- Four of these soften the ends of travel of a robot's shoulder and elbow; 4,000 a year.
- Each sits on a flat iron seat that gives it 48 × 50 mm, centred on an M10 thread.
- It is held by a bought shoulder screw: shoulder 13 mm across and 6 mm long, head 20 mm across and 4.6 mm high.
- A flat iron block swings onto it about the joint's axis, which lies in the plane of the seat, 238 mm from the screw at the shoulder and 222 mm at the elbow. So the block is about 8° askew when it touches the damper, and almost 3° when it reaches the screw's head. In a slow overrun it should yield by at least 15 mm before the block reaches the screw's head. Beyond that, up to 106 kN may go through the head.
- It must not rattle on its screw.
- Gear oil, welding dust and wash-down reach it.

NBR stands the oil, and a two-part mould gives the whole form in one pressing. I take a hard grade, 90 Shore A.

The block is 46 mm square, which nearly fills the seat, and 30 mm high. The screw's head ends 6 + 4.6 = 10.6 mm above the seat, so 19.4 mm of rubber stands above it as travel. The block comes in askew and meets the head on the side toward the joint's axis; by then even the damper's far edge has yielded by nearly 18 mm, more than the 15 mm asked.

The head lies in a recess of 21 mm, half a millimetre clear all round, that widens slightly toward the mouth. Under it is a floor 7 mm thick with a 13 mm hole. The screw's shoulder is only 6 mm long, so it squeezes the floor by 1 mm and holds the damper tight without crushing it.

Sides with 2° of draft let it leave the mould, and the top edge is rounded by 3 mm.

CAD program (CadQuery, mm):

```python
"""Damper."""

import cadquery as cq

DRAFT = 2
DAMPER = (46, 30, 7)  # side, height, floor under the screw; 90 Shore A, with 19 mm of stroke above the screw's head
DAMPER_SCREW = (13, 6, 20, 4.6, 13.5)  # DIN 923 M10: shoulder and its length, head and its height, thread's length

side, height, floor = DAMPER
hole, recess = DAMPER_SCREW[0] / 2, DAMPER_SCREW[2] / 2 + 0.5

bore = (
    cq.Workplane("XZ")
    .polyline([(0, 0), (hole, 0), (hole, floor), (recess, floor), (recess + 0.5, height), (0, height)])
    .close()
    .revolve(360, (0, 0, 0), (0, 1, 0))
)

damper = (
    cq.Workplane("XY")
    .placeSketch(cq.Sketch().rect(side, side).vertices().fillet(6))
    .extrude(height, taper=DRAFT)
    .faces(">Z")
    .edges()
    .fillet(3)
    .cut(bore)
)

result = damper
```
